Halfway up a drone's two-storey battery cage a level shelf closes the lower bays and carries the upper walls. From its centre (x right, y to the nose, mm): walls 1.2 thick stand at x 0 and ±93 with 16 wide tabs; those below reach up at y ±115 and those above reach down at y ±70. Tail panels at y -146 do the same, at each bay's centre (x ±46.5) from below and 28 either side of it from above. Legs of 20 diameter, leaning 21° inward, pass at (±147.5, ±100), and posts of 8 diameter at (±104, ±130). A 12 cable hole is at (124, -62). Straps 20 wide come up through the shelf at each end of a 190 long pack in each lower bay, cross the shelf's top from one end to the other and may pull with 60 N. Foam along each bay's centre line presses on the pack from the underside. Thirty a year.

Nothing heavy rests on the shelf. It has to keep the walls in place, back the foam and bear the straps, which press it down with up to 60 N at each slot. The diagonals there, taken as two 8 mm bars 109 mm long and held at both ends, see 30 x 109 / 8 = 409 N mm each, or 213 MPa in 1.2 mm sheet. 6061-T6 yields at about 240 MPa, so 1.2 mm in that temper is enough, and I take out as much of it as I can.

Each bay gets three windows of 74 x 80 mm with an 8 mm diagonal cross. The crossings and the strips between windows lie on the bay's centre line, where the foam needs something to stick to. The straps come up where the outer windows' diagonals cross, so I widen each of those crossings to a 34 x 16 mm island with a 23 x 3 mm slot in it.

The tabs from below and above use separate slots, 1.5 x 16.3 mm, so both storeys lock into one sheet without screws. The posts pass through 8.4 mm holes, and the legs through slots of 23.5 x 21 mm.

The outline of 350 x 300 mm leaves metal outside the legs. It is cut by laser, and the edges are broken so that they don't saw through the webbing.

CAD program (build123d, mm):

```python
"""Cage shelf."""

import functools
import math
from build123d import *

SMALL_GROMMET = (12, 8, 16)
GEAR_D = 20
SKID_X = 275
SKID_Z = 18
LEG_Y, LEG_SPLAY = 100, 21
FLOOR_Z, FLOOR_T, PANEL_T = 277, 2.5, 1.2
BAY_WIDTH, BAY_HEIGHT, CAGE_DEPTH = 93, 70, 300
SHELF_Z = FLOOR_Z + FLOOR_T + BAY_HEIGHT
BAYS, WALLS = (-BAY_WIDTH / 2, BAY_WIDTH / 2), (-BAY_WIDTH, 0, BAY_WIDTH)
SHELF_WIDTH = 350
END_Y = -146
CELL_PITCH, CELL, BRACE = 94, (74, 50), 8
TAB = 16
TAB_PLAY = 0.3
LASER_SLOT = 0.72
WALL_TABS, END_TABS = ((-70, 70), (-115, 115)), ((-28, 28), (0,))  # on a panel's lower edge, on its upper edge
POST_D, POSTS = 8, [(x, y) for x in (-104, 104) for y in (-130, 130)]
PACK = (76, 190, 63)
STRAP = (20, 1.2)
CAGE_WIRE_HOLE = (124, -62)
CUT = Mode.SUBTRACT


def leg_x(z):
    return SKID_X - (z - SKID_Z) * math.tan(math.radians(LEG_SPLAY))


@functools.cache
def braced_window(length, width):
    """Four openings round a diagonal cross."""
    with BuildSketch() as window:
        Rectangle(length, width)
        for side in (-1, 1):
            Rectangle(length + width, BRACE, rotation=side * math.degrees(math.atan2(width, length)), mode=CUT)
        fillet(window.vertices(), 1.5)
    return window.sketch


def cage_deck(width, z, thickness, tab_rows):
    """A level plate with openings for the legs and the servo's lead. tab_rows: 0 takes the panels' lower tabs, 1 their upper ones."""
    slot = (max(PANEL_T + TAB_PLAY, LASER_SLOT * thickness), TAB + TAB_PLAY)
    with BuildSketch() as deck:
        RectangleRounded(width, CAGE_DEPTH, 6)
        with GridLocations(2 * leg_x(z + thickness / 2), 2 * LEG_Y, 2, 2):
            SlotOverall(GEAR_D + 3.5, GEAR_D + 1, mode=CUT)
        with Locations(CAGE_WIRE_HOLE):
            Circle(SMALL_GROMMET[0] / 2, mode=CUT)
        for row in tab_rows:
            with Locations(*[(x, y) for x in WALLS for y in WALL_TABS[row]]):
                Rectangle(*slot, mode=CUT)
            with Locations(*[(bay + x, END_Y) for bay in BAYS for x in END_TABS[row]]):
                Rectangle(*slot[::-1], mode=CUT)
    return deck.sketch


DECK_CELLS = [(x, k * CELL_PITCH) for x in BAYS for k in (-1, 0, 1)]

deck, window = cage_deck(SHELF_WIDTH, SHELF_Z, PANEL_T, [0, 1]), braced_window(CELL[0], CELL[0] + 6)
with BuildPart() as shelf:
    with BuildSketch():
        add(deck)
        with Locations(*DECK_CELLS):
            add(window, mode=CUT)
        with GridLocations(BAY_WIDTH, PACK[1] + 3, 2, 2):  # the straps pass through the shelf
            RectangleRounded(STRAP[0] + 14, 16, 3)
            RectangleRounded(STRAP[0] + 3, 3, 1, mode=CUT)
        with Locations(*POSTS):
            Circle(POST_D / 2 + 0.2, mode=CUT)
    extrude(amount=PANEL_T)

result = shelf.part
```
